House a pool cleaner's steering timer; 30,000 a year. Positions are (y, z); x runs across the machine.

- Chassis wall: inner face x −147.3 at z 72, −148.1 at z 148. Screw holes (−54, 72), (−76, 124), (−45, 148), (−8, 132). For 4 mm dowels, a hole (−62, 107) and a slot that points to it (−28, 133).
- Three 4 mm steel pins, x −113.7 to −48.7: A (−26.2, 113.2), B (−56.1, 127.1), C (−57.2, 94.1). Parts on them start at x −108, −103 and −108.
- Gears on A and B: 55.3 mm across. Cam on C: the same.
- Lid: face x −54, screws (−82.6, 152.6), (−84.5, 66.5), (8.5, 128).
- All screws: thread-forming, 3.5 x 13 mm.
- Drive line at (0, 87): its 20-tooth pinion drives A's gear, and a fork from A reaches it. Keep 28 mm round it clear.

A spring on C pushes case and lid apart with up to 105 N. It runs flooded with pool water.

The pins must stay parallel under up to 105 N in water, so I choose glass-filled PBT, which is stiff and takes up little water. Injection moulding gives the pin seats and mountings in one piece.

The case is a deep tray with a 2.5 mm floor at x −111.5 and walls of about 2.3 mm up to the lid's face. Its outline wraps the gears and bends away from the drive line. On that side the wall is left open, so the pinion meshes and the fork passes.

Each pin stands in a 4 mm seat in a boss. Bosses outside the floor lengthen the seats.

Six posts about 36 mm long reach from the floor to the chassis wall, and their ends follow its lean. Four take screws. Two hold pressed dowels, which set the mesh with the pinion. All six are cored from inside, because solid posts would sink and warp the floor. Three more bosses along the rim take the lid's screws.

The part in CadQuery (millimetres):

```python
"""Steering case."""

import math
import cadquery as cq

DRAFT, PIN_DRAFT = 0.6, 0.55  # degrees: of walls, and of core pins and fits
WALL = 2.5
PILOT = 2.8
BOSS = 7.5
DOWEL_PRESS = {"PP": 3.94, "PBT": 3.96}
FLOOR_Z = 12
WALL_X, WALL_FOOT_T = 151, 4.3
TYRE_R = 87
AXLE_Z = TYRE_R
SHAFT = (0, AXLE_Z)  # y, z
SMALL_TEETH = 12
MODULE_DOWELS = [(-62, 107), (-28, 133)]  # two dowels locate the case on the chassis's side wall
TIMER_MODULE, TAKE_OFF_TEETH, TIMER_TEETH = 1, 20, 54
TIMER_ANGLES = (135, 155, 268)  # from each axis to the next
TIMER_X = (-108, -103, -98)
TIMER_CASE = [(-89, 62, 20), (-33, 62, 3), (-29, 100, 3), (-14, 116, 3), (6, 118, 3), (6, 146, 14), (-40, 159, 20), (-89, 159, 28)]
TIMER_MOUTH = [(-40, 55), (20, 55), (20, 122), (-15, 122), (-40, 102)]  # open toward the drive shaft
TIMER_CASE_X = (-111.5, -54)
TIMER_LID_SCREWS = [(-82.6, 152.6), (-84.5, 66.5), (8.5, 128)]
TIMER_FEET = [(-54, 72), (-76, 124), (-45, 148), (-8, 132)]
TIMER_PIN, TIMER_PIN_X = (4, 65), -113.7
SEAT_X = (TIMER_X[0], TIMER_X[2] - 0.4, TIMER_X[2] + 1.6)  # the spring seat's foot, flange and face


def tan(degrees):
    return math.tan(math.radians(degrees))


def polar(radius, degrees, centre=(0, 0)):
    return (centre[0] + radius * math.cos(math.radians(degrees)), centre[1] + radius * math.sin(math.radians(degrees)))


def outline(corners):
    """A closed wire through corners (u, v, radius)."""
    wire = cq.Wire.makePolygon([cq.Vector(u, v, 0) for u, v, _ in corners], close=True)
    for u, v, radius in corners:
        point = cq.Vector(u, v, 0)
        corner = min(wire.Vertices(), key=lambda vertex: (vertex.Center() - point).Length)
        wire = wire.fillet2D(radius, [corner])
    return wire


def pad(wire, start, end, draft=DRAFT):
    """An outline extruded along x from start to end. It narrows toward end by the draft, or widens if that is negative."""
    return cq.Workplane("YZ", origin=(start, 0, 0)).placeSketch(cq.Sketch().face(wire)).extrude(end - start, taper=draft)


def boss(d, start, end, at, draft=DRAFT):
    """Round bosses or cored holes along x: d across at start, narrowing toward end by the draft."""
    tip = d / 2 - abs(end - start) * tan(draft)
    bosses = cq.Workplane("XY")
    for y, z in at:
        bosses = bosses.add(
            cq.Workplane("XY", origin=(0, y, z))
            .polyline([(start, 0), (start, d / 2), (end, tip), (end, 0)])
            .close()
            .revolve(360, (0, 0, 0), (1, 0, 0))
        )
    return bosses


def pilot(d, mouth, end, at):
    """A cored hole for a thread-forming screw, from its mouth to its end."""
    return boss(d + 0.1, mouth, end, at, PIN_DRAFT)


TIMER = [polar(TIMER_MODULE * (TAKE_OFF_TEETH + TIMER_TEETH) / 2, TIMER_ANGLES[0], SHAFT)]
for angle in TIMER_ANGLES[1:]:
    TIMER.append(polar(TIMER_MODULE * (SMALL_TEETH + TIMER_TEETH) / 2, angle, TIMER[-1]))


def wall_inside(z):
    """Where a side wall's inner face lies at height z."""
    return WALL_X - WALL_FOOT_T + (z - FLOOR_Z) * tan(DRAFT)


def post_floor(foot):
    """Where the cored hole of a housing's post ends."""
    return wall_inside(foot[1]) - (6 if foot in MODULE_DOWELS else 11.5)


back, rim = TIMER_CASE_X
floor = back + WALL
case_outline = outline(TIMER_CASE)

case = pad(case_outline, back, rim, -DRAFT)
case = case.union(boss(BOSS, rim, rim - 14, TIMER_LID_SCREWS))
case = case.cut(pad(case_outline.offset2D(-2.3)[0], floor, rim, -DRAFT))
mouth = (
    cq.Workplane("YZ", origin=(floor, 0, 0))
    .polyline(TIMER_MOUTH)
    .close()
    .offset2D(-1.5)
    .extrude(rim + 1 - floor, taper=-3)
)
case = case.cut(mouth)

case = case.union(boss(8.5, back, TIMER_PIN_X - 2.4, TIMER))
for pin, x in zip(TIMER, (TIMER_X[0] - 0.2, TIMER_X[1] - 0.2, SEAT_X[0])):
    case = case.union(boss(8.5, back + 1, x, [pin]))
    case = case.cut(boss(TIMER_PIN[0] + 0.03, TIMER_PIN_X - 0.2, x, [pin], -PIN_DRAFT))

# Cored posts from a housing to the chassis's side wall, for its screws and its two dowels
for foot in (*TIMER_FEET, *MODULE_DOWELS):
    post_end, core_end = -wall_inside(foot[1]), -post_floor(foot)
    case = case.union(boss(9.4, back, post_end, [foot]))
    case = case.cut(boss(5, back + 3.5, core_end, [foot]))
    if foot in TIMER_FEET:
        case = case.cut(pilot(PILOT, post_end, core_end + 0.5, [foot]))
    else:
        case = case.cut(boss(DOWEL_PRESS["PBT"], post_end, core_end + 0.5, [foot], 0))

case = case.cut(pilot(PILOT, rim, rim - 14, TIMER_LID_SCREWS))

result = case
```
